This arm joins the brush head of a solar panel robot to its chassis on the left. A right-hand one is needed too. Datum: the pivot axis, with sizes to the front, rear, up and down from it.

- **Head:** a 20 x 40 mm slotted profile runs across the robot. Its rear face is 83 mm ahead and its middle 14 mm below. Its slots, 10 mm above and below that middle, take M6 slot nuts.
- **Pivot:** a 20 mm round boss is welded into the arm.
- **Up stop:** a 12 mm sleeve on the chassis, 37 mm behind and 2 mm below, must stop the arm at 20° up.
- **Down stop:** a pin with an M6 screw is clamped to the arm, and lands on the chassis bracket with its centre 26 mm ahead and 2.7 mm below. Moving it must set the head from 3° up to 3.5° down.

The chassis bracket's outer face is 5 mm inboard of the arm. Each arm carries half of a 10 kg head, whose centre is 200 mm ahead. Wet, outdoors; 300 a year.

One bent plate can do all four jobs. I laser-cut it from 4 mm 304, which welds well to the boss and needs no paint in the wet. The same blank bent the other way makes the right arm.

A 36 mm foot, bent inward, lies on the profile's rear face over its full 40 mm height, with a hole at each slot.

The tail's lower edge rises at 20° and passes 4 mm above the pivot. At full lift it lies level on top of the sleeve.

The down stop needs 6.5° at 26 mm, or 2.95 mm of travel. So its slot is 6.2 mm wide and about 9 mm long, square to the radius.

Between pivot and head the arm is lowest, about 35 mm, some 53 mm ahead of the pivot. There the bending is 49 N × 147 mm = 7.2 N m, and the stress about 9 MPa.

CAD program (FreeCAD, mm):

```python
"""Left arm. The pivot axis lies at y = -317, z = 80; -y is the front, z is up, and x = 0 is the plate's inner face."""

import math
import FreeCAD as App
import Part
from FreeCAD import Vector

ENDS = (-1, 1)  # lower, upper
CLEAR = {3: 3.4, 4: 4.5, 5: 5.5, 6: 6.6, 8: 9}
FRAME_Z = 88
BAR_W = 20
BAR_H = 40
PORT_Z = 10
BEAM_Y = 280
BEAM_FACE = BEAM_Y + BAR_W / 2
FRAME_TOP = FRAME_Z + BAR_H / 2
PIVOT_Y = -317
PIVOT_Z = 80
HEAD_UP = 20
HEAD_PARKED = -3
HEAD_DOWN = 3.5
ARM_T = 4
ARM_FOOT = 36
ARM_BOLT = 22
ARM_LOW = 43
BOSS_D = 20
STOP_R = 26
STOP_ANGLE = 186
SLEEVE_D = 12
ARM_HOLE, ARM_HOLE_D = (-351, 56), 10
SPINE_Y = -410
SPINE_Z = 66
SPINE_REAR = SPINE_Y + BAR_W / 2
SPINE_TOP = SPINE_Z + BAR_H / 2
SPINE_LOW = SPINE_Z - BAR_H / 2
X = Vector(1, 0, 0)
Y = Vector(0, 1, 0)
Z = Vector(0, 0, 1)
YZ = App.Placement(Vector(0, 0, 0), App.Rotation(Vector(1, 1, 1), 120))  # x along y, y along z


def polar(centre, r, degrees):
    return centre[0] + r * math.cos(math.radians(degrees)), centre[1] + r * math.sin(math.radians(degrees))


def blend(before, corner, after, r):
    """Start, middle and end of the arc of radius r that rounds a corner."""
    u, v = (before - corner).normalize(), (after - corner).normalize()
    half = u.getAngle(v) / 2
    return corner + u * (r / math.tan(half)), corner + (u + v).normalize() * (r / math.sin(half) - r), corner + v * (r / math.tan(half))


def outline(corners):
    """A polygon of corners (x, y) or (x, y, radius)."""
    points, arcs = [Vector(c[0], c[1], 0) for c in corners], []
    for k, c in enumerate(corners):
        arcs.append(blend(points[k - 1], points[k], points[(k + 1) % len(points)], c[2]) if len(c) > 2 else (points[k],))
    edges = []
    for arc, following in zip(arcs, arcs[1:] + arcs[:1]):
        if len(arc) > 1:
            edges.append(Part.Arc(*arc).toShape())
        if (arc[-1] - following[0]).Length > 1e-6:
            edges.append(Part.LineSegment(arc[-1], following[0]).toShape())
    return Part.Face(Part.Wire(edges))


def slot(length, width):
    """A round-ended slot along x, centred on the origin."""
    r = width / 2
    h = length / 2 - r
    return Part.Face(Part.Wire([
        Part.LineSegment(Vector(-h, -r, 0), Vector(h, -r, 0)).toShape(),
        Part.Arc(Vector(h, -r, 0), Vector(h + r, 0, 0), Vector(h, r, 0)).toShape(),
        Part.LineSegment(Vector(h, r, 0), Vector(-h, r, 0)).toShape(),
        Part.Arc(Vector(-h, r, 0), Vector(-h - r, 0, 0), Vector(-h, -r, 0)).toShape(),
    ]))


PIVOT = (PIVOT_Y, PIVOT_Z)
STOP_MID = (HEAD_PARKED + HEAD_DOWN) / 2
STOP_CHORD = STOP_R * math.cos(math.radians(HEAD_DOWN - STOP_MID))  # from the pivot to the arm's slot
STOP_SLOT, STOP_WAY = polar(PIVOT, STOP_CHORD, STOP_ANGLE - STOP_MID), STOP_ANGLE - STOP_MID - 90


def stop_setting(drop):
    """How far from the middle of its slot a down stop stands, for the head to drop so many degrees."""
    return STOP_CHORD * math.tan(math.radians(drop - STOP_MID))


def make_left_arm():
    """Its tail comes down on the bracket's sleeve when the head is fully up; its slot takes the down stop."""
    lift = polar(PIVOT, FRAME_Z - PORT_Z + SLEEVE_D / 2 - PIVOT_Z, 90 + HEAD_UP)
    fold = SPINE_REAR + 2 * ARM_T

    profile = outline([(fold, SPINE_LOW), (fold + 8, SPINE_LOW, 6), (ARM_HOLE[0], ARM_LOW, 20), (PIVOT_Y - 13, ARM_LOW + 2, 10), (PIVOT_Y + 15, PIVOT_Z - 6, 20),
                       (*polar(lift, 18, HEAD_UP), 4), (*polar(lift, 44, HEAD_UP), 3), (-BEAM_Y + 3, FRAME_TOP - 2, 4), (-BEAM_FACE - 14, FRAME_TOP - 4, 30),
                       (PIVOT_Y - 24, PIVOT_Z + 15, 14), (-370, 78, 10), (fold + 8, SPINE_TOP, 6), (fold, SPINE_TOP)])
    profile.Placement = YZ
    plate = profile.extrude(X * ARM_T)

    stop = slot(2 * stop_setting(HEAD_DOWN) + 6, 6.2)
    stop.Placement = YZ * App.Placement(Vector(STOP_SLOT[0], STOP_SLOT[1], 0), App.Rotation(Z, STOP_WAY))
    plate = plate.cut([
        Part.makeCylinder(BOSS_D / 2 + 0.1, ARM_T, Vector(0, *PIVOT), X),
        Part.makeCylinder(ARM_HOLE_D / 2, ARM_T, Vector(0, *ARM_HOLE), X),
        stop.extrude(X * ARM_T),
    ])

    # The bent foot, which runs 2 mm into the plate
    foot = outline([(ARM_T - ARM_FOOT, SPINE_REAR), (ARM_T, SPINE_REAR, 2 * ARM_T), (ARM_T, fold + 2),
                    (0, fold + 2), (0, SPINE_REAR + ARM_T, ARM_T), (ARM_T - ARM_FOOT, SPINE_REAR + ARM_T)])
    foot.translate(Z * SPINE_LOW)
    arm = plate.fuse(foot.extrude(Z * BAR_H)).removeSplitter()

    holes = [Part.makeCylinder(CLEAR[6] / 2, ARM_T, Vector(ARM_T - ARM_BOLT, SPINE_REAR, SPINE_Z + e * PORT_Z), Y) for e in ENDS]
    return arm.cut(holes)


result = make_left_arm()
Part.show(result)
```
